Each front arm of a folding toy quadcopter carries a geared rotor. Datum: rotor axis, arm's underside z 0, x outward, mm.
- Hinge: post ∅6.8 at x −88, room 10.7 high. A detent ring lies beneath, keyed by a 9.16 wide bar; its spring rises 0.5 on the side away from the rotor.
- Rotor bearings: ∅6 × 2.5, at z 4.8–7.3 and 25.5–28.
- Motor: ∅8.5 × 20 at x −9.75, standing on z 5.8; pinion ∅3.4 below.
- Gear: ∅17.2, z 2.2–4.2.
- Cover below: 1.0 thick, screws ∅1.4 at x −18 and −74.
- Cap above: ∅27.4 from z 17.7, screw ∅1.4 at x −18; its bulge, ∅8.8 inside and narrowing to 8.5, fits over the motor's top.
- Light strip: ±60° about x, z 12.7–17.7; lamp flange ∅3.8 at x 9, z 11.5.
- Four leads, ∅0.7 at most, pass the hinge while it folds 111.6°.
- Lift 0.62 N, torque 9 mN·m; 200,000 a year; one-pull moulds.

The gear wants to be reached from below and the motor from above, so a floor at z 4.8 divides the pod into a gear chamber and a motor well. Both open along z, and so does the hollow beam, so one pull forms the whole arm in ABS.

The beam is 11.2 × 10.6 mm with 1.0 mm walls. Full lift bends it by 0.62 × 88 = 55 N·mm, about 1 MPa, so stiffness and knocks matter more than flight loads.

Both bearing seats are 5.96 mm, a light press, at the ends of one braced tube. The motor stands in a socket where six small ribs, 0.09 mm tight, crush to grip it. A full press bore would need closer moulding. A rib up the tube steadies the can higher up.

The knuckle's wall is open over 160° and 7.5 mm high on the side away from the beam, which lets the leads swing as the arm folds. A relief 0.7 mm deep underneath gives the detent's spring its room.

The model, in build123d:

```python
"""Front arm."""

from math import cos, radians, sin, tan
from build123d import *

CUT = Mode.SUBTRACT
SIDES = (1, -1)
THIN = 1.0
DRAFT, RIB_DRAFT = 1.0, 0.6
PRESS, CRUSH = 0.04, 0.09  # interference of press fits, and of ribs that are crushed
GLUE = 0.05
SMALL = dict(d=1.4, pilot=1.1, clear=1.6, head=2.7, high=1.16, recess=3.0, boss=3.1)
SINK = 1.2  # depth of a small screw's recess
FRONT_LENGTH = 88
POD_D, POD_H = 28, 17.7
BLOCK_END, BLOCK_W = 26, 13.2
BEAM_W, BEAM_H = 11.2, 10.6
KNUCKLE_D, SLEEVE_D, POST_D = 14.4, 8.8, 6.8
DECK_Z, DECK_END = 4.8, 20.5  # floor between gear chamber and motor well
LEDGE = 0.6  # on which the cover lies
BLOCK_SCREW, BEAM_SCREW = 18, 14  # from the rotor; from the pivot
SOCKET_TOP, TUBE_TOP, TUBE_D = 13, 28, 8.7
WIRE_GATE = 80
FRONT_GATE_H = 7.5
STRIP_ANGLE = 60
STRIP_H = 5
STRIP_CORNER = 0.8
POD_LAMP_X, POD_LAMP_Z = 9, 11.5
FOOT_SCREW_R, FOOT_SCREW_ANGLE = 11, 54  # for a rear arm only, which has a foot under its pod
BUMP = 0.5
MODULE = 0.3
PINION_TEETH = 9
GEAR_TEETH = 56
CENTRES = MODULE * (PINION_TEETH + GEAR_TEETH) / 2
MOTOR_D = 8.5
MOTOR_L = 20
MOTOR_Z = DECK_Z + THIN
BEARING_D = 6
BEARING_W = 2.5


def polar(r, angle, about=(0, 0)):
    return about[0] + r * cos(radians(angle)), about[1] + r * sin(radians(angle))


def lean(high, draft=RIB_DRAFT):
    return high * tan(radians(draft))


def rect(x0, x1, y0, y1):
    return [(x0, y0), (x1, y0), (x1, y1), (x0, y1)]


def around(x, y, wide, long):
    return rect(x - wide / 2, x + wide / 2, y - long / 2, y + long / 2)


def inset(points, by):
    """The polygon with every edge moved inward."""
    pairs = list(zip(points, points[1:] + points[:1]))
    turn = 1 if sum(a[0] * b[1] - b[0] * a[1] for a, b in pairs) > 0 else -1
    normals = [Vector(a[1] - b[1], b[0] - a[0]).normalized() * turn for a, b in pairs]
    moves = [(m + n) * (by / (1 + m.dot(n))) for m, n in zip(normals[-1:] + normals, normals)]
    return [(x + m.X, y + m.Y) for (x, y), m in zip(points, moves)]


def block(points, z0, z1, draft=RIB_DRAFT, at=None):
    """A polygon extruded from z0 to z1 and narrowing that way. It has its true size at z0, or at the height given."""
    slope = tan(radians(draft)) * (1 if z1 > z0 else -1)
    ends = [[(x, y, z) for x, y in inset(points, slope * (z - (z0 if at is None else at)))] for z in (z0, z1)]
    return Solid.make_loft([Wire.make_polygon(end) for end in ends], ruled=True)


def peg(at, d, z0, z1, draft=RIB_DRAFT):
    """A round boss or core pin from z0 to z1, narrowing that way."""
    base, high = Plane((*at, z0), x_dir=(1, 0, 0), z_dir=(0, 0, z1 - z0)), abs(z1 - z0)
    if not draft:
        return Solid.make_cylinder(d / 2, high, base)
    return Solid.make_cone(d / 2, d / 2 - high * tan(radians(draft)), high, base)


def turned(profile, at=(0, 0)):
    """A profile (r, z) revolved about an upright axis."""
    face = Face(Wire.make_polygon([(at[0] + r, at[1], z) for r, z in profile]))
    return Solid.revolve(face, 360, Axis((*at, 0), (0, 0, 1)))


def fan(r, first, last, about=(0, 0)):
    """A polygon that covers a sector."""
    return [about, *(polar(r, first + (last - first) * k / 4, about) for k in range(5))]


def pilot(at, screw, z0, z1):
    """The blind hole for a thread-forming screw, with its lead-in."""
    r, way, taper = screw["pilot"] / 2, 1 if z1 > z0 else -1, lean(abs(z1 - z0) / 2)
    return turned([(0, z0), (r + 0.2, z0), (r + taper, z0 + 0.3 * way), (r - taper, z1), (0, z1)], at)


def cover_screws_at(length):
    return [(-BLOCK_SCREW, 0), (BEAM_SCREW - length, 0)]


FOOT_SCREWS = [polar(FOOT_SCREW_R, side * FOOT_SCREW_ANGLE) for side in SIDES]


def arm_hollow(length, gate):
    """What the core takes out of an arm from below: gear chamber, wire channel and knuckle."""
    half, pivot = BEAM_W / 2 - THIN, (-length, 0)
    return [peg((0, 0), POD_D - 2 * THIN, 0, THIN, DRAFT),
            peg((0, 0), POD_D - 2 * (THIN + LEDGE), 0, DECK_Z, DRAFT),
            block(rect(THIN - BLOCK_END, -5, THIN - BLOCK_W / 2, BLOCK_W / 2 - THIN), 0, DECK_Z, DRAFT),
            block(rect(-length, -DECK_END, -half, half), 0, BEAM_H - THIN, DRAFT),
            peg(pivot, KNUCKLE_D - 2 * THIN, 0, BEAM_H - THIN, DRAFT),
            block(fan(9, 180 - WIRE_GATE, 180 + WIRE_GATE, pivot), 0, gate, DRAFT),
            block(rect(-length - 9, -length + 0.8, -9, 9), 0, BUMP + 0.2, 0)]


def arm_bores(length):
    """The core's pins: hinge sleeve, lower bearing seat, and the pinion's way through the deck."""
    seat, bore, top = (BEARING_D - PRESS) / 2, BEARING_D / 2 - 0.35, DECK_Z + BEARING_W
    sleeve = POST_D / 2 + 0.05
    return [turned([(0, 0), (sleeve + 0.25, 0), (sleeve, 0.3), (sleeve - BEAM_H * tan(radians(RIB_DRAFT)), BEAM_H), (0, BEAM_H)], (-length, 0)),
            turned([(0, DECK_Z), (seat + 0.2, DECK_Z), (seat, DECK_Z + 0.3), (seat, top), (bore, top), (bore - 0.2, 16), (0, 16)]),
            peg((-CENTRES, 0), 4.4, DECK_Z, MOTOR_Z, 0)]


def strip_notch(less=0):
    notch = block(inset(fan(18, -STRIP_ANGLE, STRIP_ANGLE), less), POD_H, POD_H - STRIP_H, DRAFT)
    ends = notch.edges().group_by(Axis.Z)[0].sort_by(SortBy.LENGTH)[-2:]
    return notch.fillet(STRIP_CORNER, ends)


length = FRONT_LENGTH
gate = FRONT_GATE_H
front = True

pivot, motor, rim = (-length, 0), (-CENTRES, 0), POD_H * tan(radians(DRAFT)) + THIN
cup = SINK + THIN
box = block(rect(-BLOCK_END, 0, -BLOCK_W / 2, BLOCK_W / 2), 0, POD_H, DRAFT)
beam = block(rect(-length, 2 - BLOCK_END, -BEAM_W / 2, BEAM_W / 2), 0, BEAM_H, DRAFT)
with BuildPart() as part:
    add(peg((0, 0), POD_D, 0, POD_H, DRAFT))
    add(box.fillet(0.5, [e for e in box.edges() if e.bounding_box().size.Z > 1]))
    add(beam.fillet(0.5, beam.edges().filter_by(Axis.X).group_by(Axis.Z)[-1]))
    add(peg(pivot, KNUCKLE_D, 0, BEAM_H, DRAFT))
    upright = [e for e in part.edges() if e.bounding_box().size.Z > POD_H - 0.1 and abs(e.center().Y) > 1]
    fillet([e for e in upright if e.center().X > -POD_D / 2], 1.5)
    add(arm_hollow(length, gate), mode=CUT)
    # motor well, open to the top
    add(peg((0, 0), POD_D - 2 * rim, POD_H, MOTOR_Z, DRAFT), mode=CUT)
    add(block(rect(rim - BLOCK_END, -5, rim - BLOCK_W / 2, BLOCK_W / 2 - rim), POD_H, MOTOR_Z, 0.8), mode=CUT)
    if front:
        add(strip_notch(), mode=CUT)
        # two cheeks carry the lamp's flange, and its leads pass between them
        for side in SIDES:
            add(block(around(POD_LAMP_X, side * 2.2, THIN + 0.1, 1.4), MOTOR_Z, POD_LAMP_Z + 2.5))
        add(peg((POD_LAMP_X, 0), 3.8 + GLUE, POD_LAMP_Z, POD_H, 0), mode=CUT)
    else:  # rear arm only, not run here: two bosses, tied to the wall, hold the cover beside its foot
        add([peg(at, SMALL["boss"] + 0.1, DECK_Z, THIN) for at in FOOT_SCREWS])
        with Locations(*(Rot(0, 0, side * FOOT_SCREW_ANGLE) for side in SIDES)):
            add(block(rect(FOOT_SCREW_R, POD_D / 2 - THIN, -1.4, 1.4), DECK_Z, THIN))
        add([pilot(at, SMALL, THIN, DECK_Z) for at in FOOT_SCREWS], mode=CUT)
    # bearing tube and motor socket, tied by a web; two ribs brace the tube
    add(peg((0, 0), TUBE_D, MOTOR_Z, TUBE_TOP, DRAFT))
    add(peg(motor, MOTOR_D + 2 * THIN + 0.3, MOTOR_Z, SOCKET_TOP, DRAFT))
    add(block(rect(-CENTRES - 3.8, -CENTRES + 0.4, 0.7 - BLOCK_W / 2, BLOCK_W / 2 - 0.7), MOTOR_Z, SOCKET_TOP, DRAFT))
    add(block(rect(-CENTRES, 0, -1.6, 1.6), MOTOR_Z, SOCKET_TOP))
    # a rib on the tube, and the cap's bulge across from it, keep the can from tilting
    add(block(rect(MOTOR_D / 2 - CENTRES, 0, -0.65, 0.65), SOCKET_TOP, MOTOR_Z + MOTOR_L - 3, 0.5))
    for side in SIDES:
        add(block(rect(-0.55, 0.55, side * 3, side * (POD_D / 2 - 0.8)), MOTOR_Z, MOTOR_Z + 4))
    bore = (MOTOR_D - CRUSH) / 2
    add(peg(motor, MOTOR_D + 0.35, SOCKET_TOP, MOTOR_Z, DRAFT), mode=CUT)
    with Locations(motor), PolarLocations(bore + 0.1, 6, 30):  # six ribs grip the can
        add(block(around(0, 0, 0.6, 0.75), MOTOR_Z, SOCKET_TOP - 0.4, DRAFT))
    add(turned([(0, MOTOR_Z), (bore, MOTOR_Z), (bore, SOCKET_TOP - 1), (bore + 0.15, SOCKET_TOP - 0.4), (0, SOCKET_TOP - 0.4)], motor), mode=CUT)
    seat, bore, floor = (BEARING_D - PRESS) / 2, BEARING_D / 2 - 0.35, TUBE_TOP - BEARING_W
    add(turned([(0, TUBE_TOP), (seat + 0.15, TUBE_TOP), (seat, TUBE_TOP - 0.3), (seat, floor), (bore, floor), (bore - 0.2, 16), (0, 16)]), mode=CUT)
    # hinge sleeve with a web into the beam, and the bosses for cap and cover
    add(peg(pivot, SLEEVE_D + 0.2, BEAM_H - THIN, 0))
    add(block(rect(-length, BEAM_SCREW - length, -0.58, 0.58), BEAM_H - THIN, cup + 0.4))
    add(peg((-BLOCK_SCREW, 0), SMALL["boss"] + 0.35, MOTOR_Z, POD_H - cup, DRAFT))
    add(peg((-BLOCK_SCREW, 0), SMALL["boss"], DECK_Z, cup))
    add(peg((BEAM_SCREW - length, 0), SMALL["boss"] + 0.1, BEAM_H - THIN, cup))
    add(arm_bores(length), mode=CUT)
    add([pilot(at, SMALL, cup, cup + 4.2) for at in cover_screws_at(length)], mode=CUT)
    add(pilot((-BLOCK_SCREW, 0), SMALL, POD_H - cup, POD_H - cup - 6), mode=CUT)

result = part.part
```
